Lamp panels fold on a fork whose two ears turn beside a fixed zinc block. One of these parts goes through each ear; 180,000 a year. The datum is the block's end face, measured outward along the hinge axis.

- The nylon ear is 3.2 mm thick, with a 5.7 mm hole and a flat 7 mm wide round it on the outside.
- The block has a hexagonal socket, 4.86 mm across flats and 1.7 mm deep, with an M3 thread beyond it.
- An M3 screw passes through and holds two disc springs, 8 mm outside and 3.2 mm inside, which press with 105 N.
- The ear must be squeezed between this part and the block, and stay squeezed as it wears.
- Folding must not turn the screw.
- 10 N across the panel's end puts about 53 N on each ear, along the panel.

The ear needs something to turn on and rub against that does not itself turn. This headed bush does both. A 4.8 mm hexagon at its inner end fits the block's socket, so the friction torque goes into the block and the screw feels none of it.

The 5.6 mm barrel carries the ear. It bears 53 N over 5.6 x 2.8 mm, or about 3.4 MPa. The flange is 7 mm across, to stay on the ear's flat, and 1.2 mm thick, to spread the springs' force.

The barrel stops 0.4 mm short of the block, and the hexagon 0.4 mm short of the socket's floor. As the ear wears, the springs can push the bush inward without it bottoming.

At this number, cold heading from C10C steel suits it: the flange, barrel and hexagon are formed in the dies, and a 3.1 mm hole is pierced for the screw. Zinc plating protects it.

The part in FreeCAD (millimetres):

```python
"""Fold bush. Keyed to the block: the ear turns on it and rubs under its flange, so that no torque reaches the screw.
z = 0 is the flange's underside, 3.2 mm outward of the block's end face; +z points outward."""

import math

import FreeCAD as App
import Part
from FreeCAD import Vector

ear_wall = 3.2
bush_d, bush_bore, bush_flange, bush_hex, bush_key, bush_reserve = 5.6, 3.1, (7, 1.2), 4.8, 1.3, 0.4

flange = Part.makeCylinder(bush_flange[0] / 2, bush_flange[1])
journal_length = ear_wall - bush_reserve
journal = Part.makeCylinder(bush_d / 2, journal_length, Vector(0, 0, -journal_length))

key_length = ear_wall + bush_key
hex_radius = bush_hex / 2 / math.cos(math.pi / 6)
corners = [
    Vector(hex_radius * math.cos(i * math.pi / 3), hex_radius * math.sin(i * math.pi / 3), -key_length)
    for i in range(6)
]
key = Part.Face(Part.makePolygon(corners + corners[:1])).extrude(Vector(0, 0, key_length))

bore = Part.makeCylinder(bush_bore / 2, key_length + bush_flange[1] + 2, Vector(0, 0, -key_length - 1))

result = flange.multiFuse([journal, key]).cut(bore).removeSplitter()
Part.show(result)
```
